This ring leads water into a thruster whose duct is also its motor. It also holds the front bearing in place. Distances are from the end flange's face, positive outwards.

- Flange: six M3 threads, 10 mm deep, on a 122 mm circle at 0, 54, 126, 180, 234 and 306 degrees. The housing around it is 135 mm across.
- Fixed bearing ring: bore 92.6 mm, back face at -0.1 mm. It pushes outwards with up to 330 N.
- Turning parts: a sleeve of 92.4 mm bore ends at -4 mm, a tube of 92.1 mm bore at -7 mm, and the propeller band, 86 mm inside, at -11 mm. They float 0.3 mm each way along the axis. Keep weed out of the gap round them.

Water enters from rest at about 7 m/s. Up to 35 mm of length is free. Salt water, sand and knocks; 300 a year.

Water drawn from rest separates at a sharp edge, so the bore opens as a bell. An arc of about 33 mm radius runs from 86 mm out to a nose of 4 mm radius, 27 mm ahead of the flange.

The ring is turned from black acetal tube, which neither corrodes nor chips when it hits bottom. Acetal grows more with heat than its seat, so the 92.2 mm spigot has 0.2 mm of play a side in the bearing ring.

A thin lip, 90.8 mm across, reaches in to -8.5 mm. It covers the ends of the turning parts with 0.65 mm of radial clearance, and stops 2.5 mm short of the propeller.

Six M3 × 16 screws sit in 6.5 mm counterbores with 8 mm of acetal under their heads, which leaves 8 mm in the thread. The bearing's 330 N is 55 N a screw. They are thread-locked and tightened to 0.15 N m only, about 250 N each: the usual 1 N m would crush the acetal under their heads.

The part in build123d (millimetres):

```python
"""Inlet ring. Y is the duct's axis and points outwards; the end flange's face is at y = 52."""

import math
from build123d import *

DUCT_R = 135 / 2
BORE_R = 86 / 2
FACE_Y = 52  # the end flange's face, where the ring seats
LEAD = 0.5  # lead-in chamfers
BREAK = 0.3  # broken edges
INLET_L, INLET_LAND = 27, 4
NOSE_R, NOSE_AT = 4, 58.5
LIP_R, LIP_Y = 45.4, 43.5  # the lip that covers the rotor's end
SPIGOT_Y, SPIGOT_PLAY = 49.4, 0.2  # it centres in the bearing ring; play a side, since acetal grows more than its seat
RING_SCREW_R = 61
RING_SCREW_STEP = 54
RING_SCREW_ANGLES = [side + step for side in (0, 180) for step in (-RING_SCREW_STEP, 0, RING_SCREW_STEP)]
RING_CBORE_D = 6.5
RING_GRIP = 8
BEARING_IN = 46.3
THREADS = {3: (0.5, 3.4), 4: (0.7, 4.5), 8: (1.25, 9)}


def polar(r, angle, y=0.0):
    return Vector(r * math.cos(math.radians(angle)), y, r * math.sin(math.radians(angle)))


def facing(origin, normal):
    """A face to drill into: holes go in against the normal."""
    return Plane(origin, z_dir=normal)


def profile(*corners):
    """A lathe profile; a corner is (radius, y) or (radius, y, chamfer)."""
    with BuildSketch(mode=Mode.PRIVATE) as sketch:
        Polygon(*(c[:2] for c in corners), align=None)
        for r, y, size in (c for c in corners if len(c) > 2):
            chamfer(sketch.vertices().sort_by_distance((r, y, 0))[0], size)
    return sketch.sketch


def blend(start, centre, radius):
    """Where an arc that leaves start along the duct meets the round of that centre and radius."""
    side = math.copysign(1, start[0] - centre[0])
    turn = 2 * math.atan((abs(start[0] - centre[0]) - radius) / (centre[1] - start[1]))
    return centre[0] + side * radius * math.cos(turn), centre[1] + radius * math.sin(turn)


def nozzle_ring(flow_side):
    """The spigot, lip and screw holes, under the profile that the water sees."""
    spigot = BEARING_IN - SPIGOT_PLAY
    with BuildPart() as ring:
        revolve(flow_side, Axis.Y)
        chamfer(ring.edges().group_by(Axis.Y)[0].sort_by(SortBy.LENGTH)[-1], BREAK)
        revolve(profile((BORE_R, LIP_Y, LEAD), (LIP_R, LIP_Y, LEAD), (LIP_R, SPIGOT_Y - spigot + LIP_R), (spigot, SPIGOT_Y), (spigot, FACE_Y), (BORE_R, FACE_Y)), Axis.Y)
        with Locations(*(facing(polar(RING_SCREW_R, a, FACE_Y + INLET_L), (0, 1, 0)) for a in RING_SCREW_ANGLES)):
            CounterBoreHole(THREADS[3][1] / 2, RING_CBORE_D / 2, INLET_L - RING_GRIP)
    return ring.part


nose, land, throat = (NOSE_AT, FACE_Y + INLET_L - NOSE_R), (DUCT_R, FACE_Y + INLET_LAND), (BORE_R, FACE_Y)
outer, inner = blend(land, nose, NOSE_R), blend(throat, nose, NOSE_R)
with BuildSketch() as bell:
    with BuildLine():
        Polyline(throat, (DUCT_R, FACE_Y), land)
        TangentArc(land, outer, tangent=(0, 1))
        ThreePointArc(outer, (NOSE_AT, FACE_Y + INLET_L), inner)
        TangentArc(throat, inner, tangent=(0, 1))
    make_face()

result = nozzle_ring(bell.sketch)
```
